- The goods box inside a delivery robot's head: at least 8 litres, 10 kg, easy to wipe. 2,000 a year.
- Positions are from the robot's upright axis, with +y toward the mouth, and heights from the shelf that it stands on.
- Mouth: a curved door turns about the axis just outside it. The door's inner face has radius 177 at a height of 8, 195 at 86 and 194 at 169.
- Back: two posts with faces at y = −110 and x = ±55 take M4 screws, 41 and 131 high.
- One side: a post's face at x = 128.
- Above: screw tips on the door's arm sweep past at a height of 171.5.
- The shelf is a disc of radius 168. Screw heads stand on it: 3.3 high and 10.5 across at (±64, −88), (−97, −55), (105, 38) and (55, 97); 3 high and 9 across, with their washers, at (37.5, 120) and (−120, −37.5); 2.2 high on the axis.
- A lamp with an M12 thread goes through the back at x = 0, 141 high.
- A separate sill is cemented across the mouth afterwards, to hold back spilt drink.

A deep box with one open side is a natural moulding. I make it in ABS with 2.5 mm walls, fed in the middle of the back so that the plastic reaches all sides evenly. The walls open toward the mouth by 1 degree, which lets the core out. A lip at the mouth would trap the core, so the sill stays a separate piece.

At the back the box is 236 × 156 mm outside. The mouth is cut to the door's curve with a gap of 2.5 mm. That gives about 10 litres. The roof rises with the draft and still passes 2.4 mm under the screw tips.

The floor slopes down toward the mouth, so four runners of matching height stand on the shelf and carry the front. They are at most 55 mm apart and stand between the screw heads, which the floor clears by 0.9 mm. For draft they widen from 1 mm to 3.5 mm at the mouth; there they are thicker than the wall, so shallow sink marks will show in the floor above them. Four 4.5 mm holes hang the back on the posts, and a 12.5 mm hole takes the lamp. Rounded corners make it easy to wipe.

The model, in CadQuery:

```python
"""Liner. Here z counts from the ground; the shelf's upper face lies at z = 559."""

import math
import cadquery as cq

HEAD_R, HEAD_Z, HEAD_ARC = 204, 680, 340
PLATE = 3
CHASSIS_T = 6
PILLAR_L = 96
SHORT_PILLAR_L = 66
POST = 20
POST_L = 213
CHASSIS_Z = 70
FLOOR = CHASSIS_Z + CHASSIS_T
DECK_Z = FLOOR + PILLAR_L
UPPER_Z = DECK_Z + PLATE + SHORT_PILLAR_L
MID_Z = UPPER_Z + PLATE + POST_L
SHELF_Z = MID_Z + PLATE + PILLAR_L
CLEAR = {3: 3.4, 4: 4.5, 5: 5.5, 6: 6.6, 8: 8.5, 10: 10.5, 12: 12.5}
DOOR_IN = 4.5
DOOR_T = 2.5
BIN_W, BIN_H, BIN_Z, BIN_Y, BIN_T, BIN_DRAFT = 236, 156, 645, -110, 2.5, 1
BIN_IN = DOOR_IN + DOOR_T + 2.5
LAMP_Z = 700


def corners(x, y, at=(0, 0)):
    return [(at[0] + i * x, at[1] + j * y) for j in (-1, 1) for i in (1, -1)]


def pair(x, y):
    return [(x, y), (-x, y)]


HEAD_POSTS = pair(55, BIN_Y - POST / 2) + [(138, 20)]
BIN_SCREWS = corners(HEAD_POSTS[0][0], 45, (0, BIN_Z))
FAR = 300


def skin_r(z, inset=0):
    """Radius of the head's skin at a height."""
    return HEAD_R - HEAD_ARC + math.sqrt((HEAD_ARC - inset) ** 2 - (z - HEAD_Z) ** 2)


def figure(low, high, inset=0):
    """The solid inside the skin."""
    middle = (low + high) / 2
    return (
        cq.Workplane("XZ")
        .moveTo(0, low)
        .lineTo(skin_r(low, inset), low)
        .threePointArc((skin_r(middle, inset), middle), (skin_r(high, inset), high))
        .lineTo(0, high)
        .close()
        .revolve(360, (0, 0), (0, 1))
    )


def bores(d, points):
    """Round tools along y, for holes seen from the front."""
    return cq.Workplane("XZ").pushPoints(points).circle(d / 2).extrude(FAR, both=True)


def front_view(w, h, r, grow=0):
    """A rounded rectangle as seen from the front."""
    return cq.Sketch().rect(w + 2 * grow, h + 2 * grow).vertices().fillet(r + grow).reset()


def tapered_box(z, w, h, r, y0, y1, draft, grow=0):
    """A rounded box along y that widens from y0 to y1."""
    spread = (y1 - y0) * math.tan(math.radians(draft))
    front = front_view(w, h, r, grow)
    back = front_view(w, h, r, grow + spread).moved(cq.Location(cq.Vector(0, 0, y0 - y1)))
    return cq.Workplane("XZ", origin=(0, y0, z)).placeSketch(front, back).loft(ruled=True)


def bin_body(inset=0):
    return (
        tapered_box(BIN_Z, BIN_W, BIN_H, 22, BIN_Y + inset, 260, BIN_DRAFT, -inset)
        .faces("<Y")
        .edges()
        .fillet(8 + BIN_T - inset)
    )


def bin_room(inset=0):
    """What the door leaves free for the liner."""
    return figure(SHELF_Z, 790, BIN_IN + inset)


liner = bin_body()
for x, y in pair(25, 0) + pair(80, 0):  # runners that stand on the shelf
    runner = (
        cq.Workplane("XY", origin=(x, y, SHELF_Z + PLATE))
        .polyline([(-0.5, 40), (0.5, 40), (2, 200), (-2, 200)])
        .close()
        .extrude(12)
    )
    liner = liner.union(runner)

liner = (
    liner.cut(bin_body(BIN_T))
    .intersect(bin_room())
    .cut(bores(CLEAR[4], BIN_SCREWS))
    .cut(bores(CLEAR[12], [(0, LAMP_Z)]))
)

result = liner
```
